A robot-shaped camera's left arm swings all round at the body and lifts sideways from hanging to 120°, and this block is the link between the two movements. Put the datum where the swing axis meets the body's round thrust face, 13 mm across (x outward, y back, z up with the arm hanging): a hub comes through the face with a key 6.2 mm across, 4.6 mm over its flats and 1.5 mm long, and a 1.75 mm hole in its end. The arm has a tongue 9.2 mm wide with a round end of 4.5 mm radius, centred on the lift axis at x 10, z −2.5. With the arm hanging, the tongue's outer flank drops straight from the round, and its inner one runs from the round to a point 7.3 mm inward of the axis and 8.5 mm below it. The hinge is a coiled spring pin, 2 × 16 mm, that also gives the friction. A child may pull the arm's tip with 15 N along the hinge, 49 mm below it. Yearly need: 60,000.

The block is a fork: ABS, injection moulded, 15 mm out from the body, 13 mm high and 18 mm front to back, with a large round on its outer top edge. The tongue enters a window in the underside, 9.4 mm wide, which leaves cheeks of about 4 mm. The 15 N pull makes 0.74 N m. Over the 7.5 mm where tongue and cheeks overlap, and with the pull itself to balance, that is at least 107 N on one cheek and 92 N on the other.

The window also sets the travel. Its inner edge stops the hanging arm, and its sloping roof stops the raised one at 120°.

The pin is driven in from behind, out of sight, to the floor of a blind hole, so it can't come out at the front. The hole has a lead-in.

A keyed pocket takes the hub's flats, so the screw isn't turned as the arm swings. That 2.2 × 8 mm screw goes in through the window before the arm is fitted. Pockets from the body's side core out the thick parts.

The model, in CadQuery:

```python
"""Left shoulder."""

import math
import cadquery as cq

LIFT_RANGE = 120
DRAFT = 0.6
SLOPE = math.tan(math.radians(DRAFT))
FIT = 0.1
LEAD_IN = 0.3
SMALL = dict(clear=2.4, well=4.7)
SHOULDER_L, SHOULDER_W, SHOULDER_LOW, SHOULDER_TOP, SHOULDER_R, SHOULDER_EDGE = 15, 18, -5.5, 7.5, 11, 1
HINGE_X, HINGE_Z = 10, -2.5
PIN_D = 2
PIN_END = -7.4
TONGUE_R, TONGUE_W = 4.5, 9.2
HUB_KEY = (6.2, 4.6)
HUB_KEY_L = 1.5
HUB_SEAT = 3.4  # the screw's head lies this far into the shoulder
ARM_IN = -9.5
ARM_ROOT = 8.5
ARM_SEAM = ARM_IN + 2.2


def polar(r, degrees):
    return r * math.cos(math.radians(degrees)), r * math.sin(math.radians(degrees))


def outward(x, y=0, z=0):
    """The workplane through x on which a sketch's x and y are y and z."""
    return cq.Workplane("YZ", origin=(x, y, z))


def block(plane, w, d, r, height):
    """A drafted box with round corners that stands on the plane."""
    outline = cq.Sketch().rect(w, d).vertices().fillet(r)
    return plane.placeSketch(outline).extrude(height, taper=DRAFT)


def flatted(d, flats, length):
    return outward(0).circle(d / 2).extrude(length).intersect(outward(0).rect(2 * d, flats).extrude(length))


def tongue_flank():
    """The two ends of the tongue's inner flank, at its round end and at its foot, measured from the lift axis with the arm hanging."""
    x, y = ARM_SEAM, -ARM_ROOT
    angle = math.atan2(y, x) - math.acos(TONGUE_R / math.hypot(x, y))
    return polar(TONGUE_R, math.degrees(angle)), (x, y)


def shoulder_window():
    """The tongue's room. Its inner edge stops the hanging arm, and its roof the raised one."""
    (top_x, top_y), (foot_x, foot_y) = tongue_flank()
    wall = HINGE_X + top_x + (foot_x - top_x) * (SHOULDER_LOW - HINGE_Z - top_y) / (foot_y - top_y)
    roof, rise = HINGE_Z + TONGUE_R + 2 * FIT, LIFT_RANGE - 92  # the roof's outer edge takes the tongue
    knee_x = HINGE_X - (roof - HINGE_Z) * math.tan(math.radians(rise / 2))
    run, climb = polar(SHOULDER_L, rise)
    end_x, end_z = knee_x + run, roof + climb
    side_view = (
        cq.Workplane("XZ")
        .polyline([(wall, -10), (end_x, -10), (end_x, end_z), (knee_x, roof), (wall, roof - (knee_x - wall) * SLOPE)])
        .close()
        .extrude(TONGUE_W, both=True)
    )
    well = outward(HUB_SEAT).circle((SMALL["well"] - 0.3) / 2).extrude(wall - HUB_SEAT)
    return (
        outward(wall)
        .rect(TONGUE_W + 2 * FIT, 30)
        .extrude(SHOULDER_L, taper=-DRAFT)
        .intersect(side_view)
        .union(well)
    )


def shoulder_skin():
    skin = (
        outward(0, z=(SHOULDER_TOP + SHOULDER_LOW) / 2)
        .rect(SHOULDER_W, SHOULDER_TOP - SHOULDER_LOW)
        .extrude(SHOULDER_L, taper=DRAFT)
    )
    skin = skin.edges(">X").edges(">Z").fillet(SHOULDER_R)
    # the outlines of both sides and the lower outer edge, but nothing on the torso's side
    return (
        skin.edges()
        .filter(lambda e: e.Center().x > 0.1 and (abs(e.Center().y) > 1 or e.Center().z < SHOULDER_LOW + 0.5))
        .fillet(SHOULDER_EDGE)
    )


def make_left_shoulder():
    shoulder = shoulder_skin().cut(shoulder_window())
    shoulder = shoulder.cut(flatted(*(size + FIT for size in HUB_KEY), HUB_KEY_L))  # keys the hub
    shoulder = shoulder.cut(outward(0).circle(SMALL["clear"] / 2).extrude(HUB_SEAT))
    shoulder = shoulder.cut(block(outward(0, z=SHOULDER_TOP - 2.7), SHOULDER_W - 3.6, 2, 0.6, 6.5))  # cored out from the torso's side
    for side in (1, -1):
        shoulder = shoulder.cut(block(outward(0, side * 6, -0.8), 2.4, 6, 0.6, 2.8))

    # the pin is driven in from behind
    mouth = (HINGE_X, SHOULDER_W / 2, HINGE_Z)
    lead_in = LEAD_IN + FIT
    pin_hole = cq.Workplane("XZ", origin=mouth).circle(PIN_D / 2).extrude(SHOULDER_W / 2 - PIN_END)
    funnel = cq.Solid.makeCone(PIN_D / 2 + lead_in, PIN_D / 2, lead_in, cq.Vector(*mouth), cq.Vector(0, -1, 0))
    return shoulder.cut(pin_hole).cut(cq.Workplane(obj=funnel))


result = make_left_shoulder()
```
